This piece joins a spray head to the stalk that it hangs from and leads pesticide past the head's motor. Take the centre of the stalk's lower end as datum, z up. The stalk is a 20 mm tube with 3.2 mm cross holes along x at z = 10. Inside it a check valve with a 6 mm long M8 thread comes down at y = 3.4, and a 5.7 mm motor lead at y = -5.8, whose 7.8 mm plug must pass through this piece. Below, a shell of 50 mm bore and 54 mm outside reaches up to z = -4 and has 3.4 mm holes at y = ±27, z = -10. In it stands a motor, 35 mm across, up to z = -17, which must stay dry. A 4 mm feed pipe rises to z = -10.5 at x = 19.8, y = 3.4, and must unplug as the shell slides off. Water in the stalk must drain. Make 2,400 a year.

Everything round here shares one axis and the rest is drilling, so I turn it from 6061 bar, drill and tap it in a jig, and anodise it against the chemical.

A neck 26 mm across takes 14 mm of stalk, held by two M3 screws. A 49.9 mm spigot, 12 mm long, centres the shell and ends 1 mm above the motor.

A plain spigot doesn't keep the motor dry: its gap of 0.05 mm all round draws in spray, and the weep described below empties 1 mm above it. So the spigot has a groove for a 48 x 1 mm O-ring of FKM: 1.4 mm wide, from z = -12.6 to -14, and 48.5 mm across its floor. There it lies below every screw hole and leaves 0.66 mm of wall to the pipe's seal pocket. The shell's bore leaves the 1 mm cord 0.75 mm of room, and so squeezes it by a quarter. The ring slides past the mouth of that bore and past the shell's two holes, and sharp edges cut it. I ask the shell's designer for a 20° lead-in that opens the bore to 51 mm at its mouth, and for the holes' inner edges to be rounded by 0.3 mm.

The liquid turns a corner inside. One hole is drilled across from the rim at z = -9, under the valve's thread and as far as the pipe; its mouth is tapped M5 for a plug. The pipe enters from below through a 7 mm pocket for a lip seal, so it pulls out with the shell.

The lead has an 8 mm hole for a cable seal, and a 2 mm weep just above it drains the stalk. Between that hole and the valve's M8 thread only 1.2 mm of wall is left. The jig has to hold that.

The model, in CadQuery:

```python
"""Atomiser cap. The datum, the centre of the stalk's lower end, lies at z = -177 here."""

import cadquery as cq

PITCH = {3: 0.5, 4: 0.7, 5: 0.8, 6: 1, 8: 1.25, 10: 1.5, 12: 1.75}
TAP_DRILL = {3: 2.5, 4: 3.3, 5: 4.2, 6: 5, 8: 6.8, 10: 8.5, 12: 10.2}
UP, DOWN = (0, 0, 1), (0, 0, -1)
SIDES = (1, -1)
STALK_D = 20
STALK_BOTTOM = -177
ATOMISER_D, ATOMISER_BORE, ATOMISER_NECK_D = 54, 50, 26
CAP_TOP = -163
CAP_SEAT = -181
CAP_BOTTOM = -193
FEED_X = 19.8
FEED_Z = -186
FEED_D = 4
FEED_SEAL_D, FEED_SEAL_H = 7, 3  # the pipe plugs into a lip seal in the cap
VALVE_Y, VALVE_THREAD, ATOMISER_LEAD_Y, WIRE_SEAL_HOLE, WEEP_D = 3.4, 6, -5.8, 8, 2
SHELL_SCREW_Z, STALK_SCREW_Z = CAP_SEAT - 6, CAP_TOP - 4
CAP_RING_Z, CAP_RING_R, CAP_RING_W = CAP_BOTTOM + 2, 24.25, 1.4  # groove for the O-ring 48 x 1 that seals the shell, below its screws


def turned(profile):
    """Revolves a profile: (radius, z) about Z."""
    return cq.Workplane("XZ").polyline(profile).close().revolve(360, (0, 0), (0, 1))


def hole(at, along, d, depth, **more):
    """A drilled hole; depth is that of its full diameter."""
    return dict(at=tuple(at), along=tuple(along), d=d, depth=depth, **more)


def tapped(at, along, size, depth, through=False):
    """A tapped hole with depth of full thread."""
    depth += 2 * PITCH[size] * through
    return hole(at, along, TAP_DRILL[size], depth + 2 * PITCH[size], tap=size, tap_depth=depth)


def drill(body, holes):
    for h in holes:
        r = h["d"] / 2
        mouth = [(h["tap"] / 2, 0), (h["tap"] / 2, h["tap_depth"]), (r, h["tap_depth"])] if "tap" in h else [(r, 0)]
        tool = turned([(0, 0), *mouth, (r, h["depth"]), (0, h["depth"] + 0.6 * r)])
        place = cq.Location(cq.Plane(origin=h["at"], normal=h["along"]))
        body = body.cut(tool.val().moved(place))
    return body


CAP_SPIGOT_R = ATOMISER_BORE / 2 - 0.05
CAP_UPPER = [(ATOMISER_NECK_D / 2 - 0.5, CAP_TOP), (ATOMISER_NECK_D / 2, CAP_TOP - 0.5), (ATOMISER_NECK_D / 2, CAP_TOP - 8), (ATOMISER_D / 2, CAP_SEAT + 3), (ATOMISER_D / 2, CAP_SEAT)]
CAP_GROOVE = [(CAP_SPIGOT_R, CAP_RING_Z), (CAP_RING_R, CAP_RING_Z), (CAP_RING_R, CAP_RING_Z + CAP_RING_W), (CAP_SPIGOT_R, CAP_RING_Z + CAP_RING_W)]
CAP_LOWER = [(CAP_SPIGOT_R - 0.4, CAP_BOTTOM), (CAP_SPIGOT_R, CAP_BOTTOM + 0.4), *CAP_GROOVE, (CAP_SPIGOT_R, CAP_SEAT)]
CAP_SOCKET = [(STALK_D / 2 + 0.6, CAP_TOP), (STALK_D / 2 + 0.15, CAP_TOP - 0.5), (STALK_D / 2 + 0.15, STALK_BOTTOM)]
CAP_HOLES = [
    {**tapped((-CAP_SPIGOT_R, VALVE_Y, FEED_Z), (1, 0, 0), 5, 10), "depth": round(CAP_SPIGOT_R + FEED_X, 1)},  # from the valve to the pipe; a screw plugs its mouth
    tapped((0, VALVE_Y, STALK_BOTTOM), DOWN, 8, VALVE_THREAD + 2),
    hole((FEED_X, VALVE_Y, CAP_BOTTOM), UP, FEED_D + 0.2, FEED_Z - CAP_BOTTOM),
    hole((FEED_X, VALVE_Y, CAP_BOTTOM), UP, FEED_SEAL_D, FEED_SEAL_H),
    hole((0, ATOMISER_LEAD_Y, CAP_BOTTOM), UP, WIRE_SEAL_HOLE, STALK_BOTTOM - CAP_BOTTOM + 1),
    hole((0, -ATOMISER_D / 2, CAP_SEAT + WEEP_D), (0, 1, 0), WEEP_D, ATOMISER_D / 2 + ATOMISER_LEAD_Y - 2),  # drains the stalk, just above the wire seal
    *[tapped((a * ATOMISER_NECK_D / 2, 0, STALK_SCREW_Z), (-a, 0, 0), 3, (ATOMISER_NECK_D - STALK_D) / 2, True) for a in SIDES],
    *[tapped((0, b * CAP_SPIGOT_R, SHELL_SCREW_Z), (0, -b, 0), 3, 7.5) for b in SIDES],
]

part = turned([(0, STALK_BOTTOM), *CAP_SOCKET[::-1], *CAP_UPPER, *CAP_LOWER[::-1], (0, CAP_BOTTOM)])

result = drill(part, CAP_HOLES)
```
